A 10.5 kg battery, 124 mm wide, slides sideways into a robot's tray and is pushed back toward the door by a foam pad. Something a dealer can take off in a minute must hold it in against a sideways jolt equal to its own weight, 103 N, and keep its front from lifting. The tray offers two M5 threads 150 mm apart, in line with the battery's front face and 138 mm above the floor; the battery has a toe at the bottom of that face, 6 mm deep with its top at 124, and a handle that starts at 189. One per robot, 200 a year.

A plain bar across the front does both jobs. It is 24 mm high, so on the given screw line it covers heights 126 to 150: its lower edge stands 2 mm over the battery's toe and stops the front from lifting, and its top stays 39 mm below the handle, clear of fingers.

For strength I put the jolt's whole 103 N at the middle of the 150 mm span. That is 3.9 N m, and a 24 × 3 mm section then sees 107 MPa, under half of what S235 yields at. The foam pad's push comes on top, but there is room for it: as the bar bows, the battery's flat front bears on it at the battery's own edges, 13 mm in from the screws, and there it would take about 590 N in all to reach the same 107 MPa.

The bar is 162 mm long, 6 mm past each screw's centre, with rounded corners because hands work around it. It is laser-cut flat and zinc-plated: paint would soon be worn off by the screw heads. With two 5.5 mm holes and no bends it fits either way round.

The model, in CadQuery:

```python
"""Battery clamp, drawn lying flat. The origin is midway between the screws, 138 above the floor once fitted; y then points up, and z = 0 is the face against the battery."""

import cadquery as cq

CLEAR = {3: 3.4, 4: 4.5, 5: 5.5, 6: 6.6}  # clearance holes, ISO 273
CLAMP_SCREWS = 150
CLAMP = (162, 24, 3)
SIDES = (-1, 1)

CLAMP_HOLES = [(i * CLAMP_SCREWS / 2, 0) for i in SIDES]

clamp = (
    cq.Workplane("XY")
    .box(*CLAMP, centered=(True, True, False))
    .edges("|Z")
    .fillet(4)
    .faces(">Z")
    .workplane(origin=(0, 0, 0))
    .pushPoints(CLAMP_HOLES)
    .hole(CLEAR[5])
)

result = clamp
```
